On a watering robot, a water jar stands behind a compartment that holds an electrical plug. The compartment needs a lid that keeps drips off the plug and comes away when the jar is taken out.

Positions from the body's middle, x forward, y left, mm:

- Walls to rest on: side walls with outer faces at y ±65 and a front wall with its outer face at x 100, all 3 thick and level on top.
- Threaded M2 blocks, flush with the wall tops: x 36, y ±58.
- Plug: x 62, y 0, ending 17 below the wall tops. Lead holes at x 57, y ±44.
- Two cables come down in front of the jar, reaching forward to x 27.9 at the height of the lid's top face, and pass in under the lid.
- Nozzle brackets stand on the side walls back from x 23.

It carries only its own weight. Yearly need: one.

With no load to carry, a flat plate is enough: 3 mm acrylic, laser-cut, 69 mm long and 130 mm wide. It lies on three walls, flush with their outer faces.

The rear edge is at x 31. That leaves 3.1 mm for the two cables to come down behind it, and 8 mm to the nozzle brackets. Bringing the cables through a hole would tie the cover to the jar, and it has to come off first.

Two M2 screws near the rear edge hold it, in 2.4 mm holes. The front simply rests on its wall, so only two screws are undone for cleaning. The front corners are notched 11 mm square; the openings lie well away from the plug and the lead holes.

The part in CadQuery (millimetres):

```python
"""Top cover."""

import cadquery as cq

WALL = 3
M2_CLEAR = 2.4
BODY_L, BODY_W = 200, 130
HALF_L, HALF_W = BODY_L / 2, BODY_W / 2
COVER_X, COVER_NOTCH = 31, 11
COVER_SCREW_X, COVER_SCREW_Y = 36, 58
SIDES = (-1, 1)


result = (
    cq.Workplane("XY")
    .moveTo((COVER_X + HALF_L) / 2, 0)
    .rect(HALF_L - COVER_X, BODY_W)
    .extrude(WALL)
    .cut(
        cq.Workplane("XY")
        .pushPoints([(HALF_L, side * HALF_W) for side in SIDES])
        .rect(2 * COVER_NOTCH, 2 * COVER_NOTCH)
        .extrude(WALL)
    )
    .cut(
        cq.Workplane("XY")
        .pushPoints([(COVER_SCREW_X, side * COVER_SCREW_Y) for side in SIDES])
        .circle(M2_CLEAR / 2)
        .extrude(WALL)
    )
)
```
